A water-jet rotor has four spray bars screwed into a hub, at 90° to each other. Each bar could turn in its port while its gland is tightened, and would then lose the tilt of its jets. This part sets all four and holds them.

- Datum: the rotor's axis.
- Each bar has a flat on its back, 24 mm long and 13 wide, with an M4 thread in its middle, 76 mm from the axis. All four flats lie in one plane only when the tilt is right.
- The glands' hexagons reach out to 54 mm; a spanner must still get at them.
- It turns at 1,350 rpm, in water and grit.
- 40 a year.

Four flats that share a plane only at the right tilt call for one flat piece across all of them. A ring does that, and it is balanced by its shape. I cut it by laser from 4 mm 304 sheet, which stays flat, needs no further machining and is passivated against the water.

It runs from 132 to 172 mm in diameter. The 20 mm width lies within the 24 mm flats, so it bears on each one fully and can't ride on a shoulder. Its inner edge, at 66 mm radius, leaves 12 mm behind the hexagons for the spanner.

Four 4.5 mm holes on 152 mm take the screws. Speed is no problem: at 1,350 rpm the ring's own hoop stress is about 1 MPa.

The part in CadQuery (millimetres):

```python
"""Bar keeper."""

import cadquery as cq

CLEAR = {3: 3.4, 4: 4.5, 5: 5.5, 6: 6.6, 8: 9, 10: 11}
KEEPER_PCD, KEEPER_W, KEEPER_T = 152, 20, 4  # the ring is screwed on a flat of each bar, and so sets and holds the tilt

result = (
    cq.Workplane("XY")
    .circle((KEEPER_PCD + KEEPER_W) / 2)
    .circle((KEEPER_PCD - KEEPER_W) / 2)
    .extrude(KEEPER_T)
    .faces(">Z")
    .workplane(origin=(0, 0, KEEPER_T))
    .polarArray(KEEPER_PCD / 2, 0, 360, 4)
    .hole(CLEAR[4])
)
```
